Two reductions meet in this gear, which sits between the motor pinion and the output gear of a robot vacuum's brush drive. It turns freely on a fixed 2 mm steel pin. Heights are from the face it rests on; a fixed boss limits it at 7.4 mm.

- Motor pinion: nylon, 10 teeth, module 0.4, shift +0.35, axis 12.66 mm away, teeth from 4.0 to 7.4 mm. Ratio 5.3.
- Output gear: acetal, 39 teeth, module 0.6, shift -0.35, axis 14.7 mm away, face from 0.3 to 3.8 mm. Ratio 3.9. Above its face stands a 5.8 mm hub.

All teeth are 20 degrees. The chamber's wall is 11.3 mm from the pin's axis, and its roof is at 7.5 mm.

It runs at 755 rpm with 8 mN m, and sees 53 mN m at stall. The air can be damp, and the grease is never renewed. Yearly need: 400,000.

The ratios give 53 teeth for the wheel and 10 for the driver below it. I mould both as one piece in acetal, so no joint has to carry the 53 mN m at stall. Acetal also keeps its size in damp air, which matters on a wheel 21.7 mm across with fine teeth.

The wheel is 2.3 mm wide and starts 4.5 mm up, 0.7 mm above the output gear. It passes that gear's hub with 0.9 mm to spare. Shallow dishes on both sides thin its web to 1.4 mm.

The driver's teeth are 4.3 mm long and overlap the output gear at both ends. A shift of +0.35 thickens their roots and leaves 1.3 mm of material round the bore.

The bore is 2.12 mm, for 0.12 mm of running play. A 4 mm ring below and a 5.8 mm hub above take the thrust, with 0.3 mm of end play.

The model, in build123d:

```python
"""Intermediate gear. The face it rests on, from which the heights are given, is at z = -11.2."""

from math import acos, cos, degrees, pi, radians, sin, tan
from build123d import *

def polar(radius, angle, about=(0, 0)):
    return about[0] + radius * cos(radians(angle)), about[1] + radius * sin(radians(angle))


PRESSURE_ANGLE = 20
FAST_MODULE = 0.4
WHEEL_TEETH = 53
SLOW_MODULE = 0.6
DRIVER_TEETH = 10
SHIFT = 0.35  # profile shift, plus on the pinions and minus on the wheels
DEDENDUM = 1.4
PINION_THINNING, WHEEL_THINNING = 0.02, 0.1  # together the backlash of a mesh under load
PIN_D, RUNNING_PLAY = 2, 0.12  # the gears' pins, and the play on the diameter of each gear's bearings
GEAR_BORE = PIN_D + RUNNING_PLAY
PIN_BOSS_Z = -3.8
LEAD_IN, ROOT_R = 0.3, 0.4
THRUST_Z = -11.2  # both gears rest at this level
END_PLAY = 0.3
HUB_D, HUB_Z, WEB = 5.8, PIN_BOSS_Z - END_PLAY, 1.4
WHEEL_Z, WHEEL_WIDTH, WHEEL_RIM_R, WHEEL_HUB_R = -6.7, 2.3, 8.8, 4.2
DRIVER_Z, THRUST_RING_D = -11, 4


def level(z):
    return Plane.XY.offset(z)


def disc(diameter, z, *centres):
    with BuildSketch(level(z)) as sketch:
        with Locations(*centres or [(0, 0)]):
            Circle(diameter / 2)
    return sketch.sketch


def half_section(points, at=(0, 0)):
    """A section of corners (radius, z) or (radius, z, fillet), to be revolved about the upright through at."""
    with BuildSketch(Plane((*at, 0), x_dir=(1, 0, 0), z_dir=(0, -1, 0))) as sketch:
        with BuildLine():
            Polyline([point[:2] for point in points], close=True)
        make_face()
        for r, z, radius in (point for point in points if len(point) == 3):
            fillet(sketch.vertices().sort_by_distance((r, z, 0))[0], radius)
    return sketch.sketch


def hole(diameter, mouth, floor, at=(0, 0), draft=0):
    """The section of a hole with a lead-in; a drafted one has its diameter halfway down."""
    r, way, lean = diameter / 2, 1 if floor > mouth else -1, abs(floor - mouth) / 2 * tan(radians(draft))
    return half_section([(0, mouth), (r + lean + LEAD_IN, mouth), (r + lean, mouth + way * LEAD_IN), (r - lean, floor), (0, floor)], at)


def gear_plan(module, teeth, shift, thinning, z, dedendum=DEDENDUM):
    """Involute teeth with full root radii; the first tooth points along +x."""
    alpha = radians(PRESSURE_ANGLE)
    pitch_r = module * teeth / 2
    base_r, tip_r, root_r = pitch_r * cos(alpha), pitch_r + module * (1 + shift), pitch_r - module * (dedendum - shift)
    foot_r = max(base_r, root_r + 0.3 * module)

    def half_angle(r):
        roll = acos(min(base_r / r, 1))
        return degrees((pi / 2 + 2 * shift * tan(alpha) - thinning / module) / teeth + tan(alpha) - alpha - tan(roll) + roll)

    radii = [foot_r + (tip_r - foot_r) * k / 4 for k in range(5)]
    with BuildSketch(level(z)) as sketch:
        with BuildLine():
            for tooth in range(teeth):
                angle, step = 360 * tooth / teeth, 360 / teeth
                rising = Spline([polar(r, angle - half_angle(r)) for r in radii])
                falling = Spline([polar(r, angle + half_angle(r)) for r in reversed(radii)])
                ThreePointArc(rising @ 1, polar(tip_r, angle), falling @ 0)
                ThreePointArc(falling @ 1, polar(root_r, angle + step / 2), polar(foot_r, angle + step - half_angle(foot_r)))
        make_face()
    return sketch.sketch


def dished(inner_r, outer_r, face, floor):
    """The section of a drafted ring-shaped recess in a wheel."""
    lean = abs(floor - face) * tan(radians(5))
    return half_section([(inner_r, face), (inner_r + lean, floor, ROOT_R), (outer_r - lean, floor, ROOT_R), (outer_r, face)])


top, recess = WHEEL_Z + WHEEL_WIDTH, (WHEEL_WIDTH - WEB) / 2
with BuildPart() as gear:
    extrude(gear_plan(FAST_MODULE, WHEEL_TEETH, -SHIFT, WHEEL_THINNING, WHEEL_Z), WHEEL_WIDTH)
    revolve(dished(HUB_D / 2, WHEEL_RIM_R, top, top - recess), Axis.Z, mode=Mode.SUBTRACT)
    revolve(dished(WHEEL_HUB_R, WHEEL_RIM_R, WHEEL_Z, WHEEL_Z + recess), Axis.Z, mode=Mode.SUBTRACT)
    extrude(gear_plan(SLOW_MODULE, DRIVER_TEETH, SHIFT, PINION_THINNING, DRIVER_Z), WHEEL_Z - DRIVER_Z)
    # Thrust faces above and below
    extrude(disc(HUB_D, top), HUB_Z - top)
    extrude(disc(THRUST_RING_D, DRIVER_Z), THRUST_Z - DRIVER_Z)
    revolve(hole(GEAR_BORE, HUB_Z, THRUST_Z), Axis.Z, mode=Mode.SUBTRACT)

result = gear.part
```
